Padding for the stiff half cuff that holds a wearer's right thigh to a load frame.

Datum: the cuff's upright axis. Angles run from the thigh's outside toward the rear; heights are above the knee axis.

- The shell's inside radius is 79 mm. Its edges must not touch the skin:

| Angle | Lower edge | Upper edge |
|---|---|---|
| −80° | 90 | 188 |
| −45° | 80 | 208 |
| 0° | 80 | 226 |
| 30° | 84 | 216 |
| 60° | 112 | 201 |
| 96° | 125 | 192 |

- The lower rear corner of the shell is cut away for the folding knee. The thigh still wants support there, from something that yields.
- Three screw heads, 7.6 mm across, stand 2.3 mm inward at −9° / 98, 8° / 150 and 8° / 205.
- Two webbing ends, 1 mm thick, are glued inside the shell: one from −47° to −29° at heights 111 to 171, one from 72° to 90° at heights 137.5 to 175.5.
- Sweat and rain; pushes up to 100 N.
- 200 a year.

Three screw heads set the thickness. They stand 2.3 mm proud, so a 4 mm sheet with 9 mm holes leaves them 1.7 mm below its surface. Closed-cell foam doesn't soak up sweat, and a knit face is kind to the skin. The sheet is cut flat on the laser and rolled into the shell, where it is glued. Over the two webbing ends the soft foam gives way by their 1 mm, so it needs no recess.

The liner overhangs the shell all round: about 3 mm at both ends and the top, and 2 mm at the bottom, so no hard edge meets the thigh.

At the lower rear corner it leaves the shell's outline. The shell's edge climbs there to 125 mm, but the liner carries on at about 86 mm. This free flap of foam still supports the thigh when the wearer stands, and folds aside when the knee bends deeply.

CAD program (CadQuery, mm):

```python
"""Right thigh liner. X points forward, Z up from the knee axis; the cuff's axis stands at X 5, Y 90, and the thigh's outside faces -Y."""

import math
import cadquery as cq

SHELL_T = 2
PAD_T = 4
LINER_HOLE = 9
CUFF_X, CUFF_Y, CUFF_RADIUS = 5, -90, 81
CUFF_EDGES = [(-80, 90, 188), (-45, 80, 208), (0, 80, 226), (30, 84, 216), (60, 112, 201), (96, 125, 192)]  # rear corner cut back to let the knee fold
CUFF_LINER = [(-80, 90), (-45, 80), (0, 80), (96, 88)]
CUFF_SCREWS = [(-9, 98), (8, 150), (8, 205)]


def sin(angle):
    return math.sin(math.radians(angle))


def cos(angle):
    return math.cos(math.radians(angle))


def between(rows, at):
    """The values of a table of rows at a point between two of them."""
    a, b = next(((a, b) for a, b in zip(rows, rows[1:]) if at <= b[0]), rows[-2:])
    return [u + (v - u) * (at - a[0]) / (b[0] - a[0]) for u, v in zip(a[1:], b[1:])]


def on_cuff(angle, z, out=0):
    """A plane on the cuff's shell: X round the limb, Y up, Z outward."""
    radial = cq.Vector(-sin(angle), cos(angle), 0)
    return cq.Plane(cq.Vector(CUFF_X, CUFF_Y, z) + radial * (CUFF_RADIUS + out), (-cos(angle), -sin(angle), 0), radial)


def rolled(edges, first, last, out, thickness, corner=7):
    """Sheet rolled round the cuff from one angle to another; edges gives its lower and upper z at an angle."""
    count = round((last - first) / 8)
    sections = []
    for k in range(count + 1):
        angle = first + (last - first) * k / count
        low, high = (sum(z) / 3 for z in zip(*(edges(angle + a) for a in (-10, 0, 10))))
        back = corner * ((k in (0, count)) + (k in (1, count - 1)) / 7)
        rim = ((low + back, out - thickness - 1), (low + back, out + 1), (high - back, out + 1), (high - back, out - thickness - 1))
        sections.append(cq.Wire.makePolygon([on_cuff(angle, z, off).origin for z, off in rim], close=True))
    # the ring's seam lies in the cuff's open side
    ring = (
        cq.Workplane(cq.Plane((CUFF_X, CUFF_Y, 0), (0, -1, 0), (0, 0, 1)))
        .circle(CUFF_RADIUS + out)
        .circle(CUFF_RADIUS + out - thickness)
        .extrude(300, both=True)
    )
    return cq.Workplane(obj=cq.Solid.makeLoft(sections)).intersect(ring)


def liner_edges(angle):
    return between(CUFF_LINER, angle)[0] - 2, between(CUFF_EDGES, angle)[1] + 3


def liner():
    pad = rolled(liner_edges, CUFF_EDGES[0][0] - 2, CUFF_EDGES[-1][0] + 2, -SHELL_T, PAD_T, 5)
    for angle, z in CUFF_SCREWS:
        place = on_cuff(angle, z, -SHELL_T - 2 * PAD_T)
        pad = pad.cut(cq.Workplane(place).circle(LINER_HOLE / 2).extrude(3 * PAD_T))
    return pad


result = liner().mirror("XZ")
```
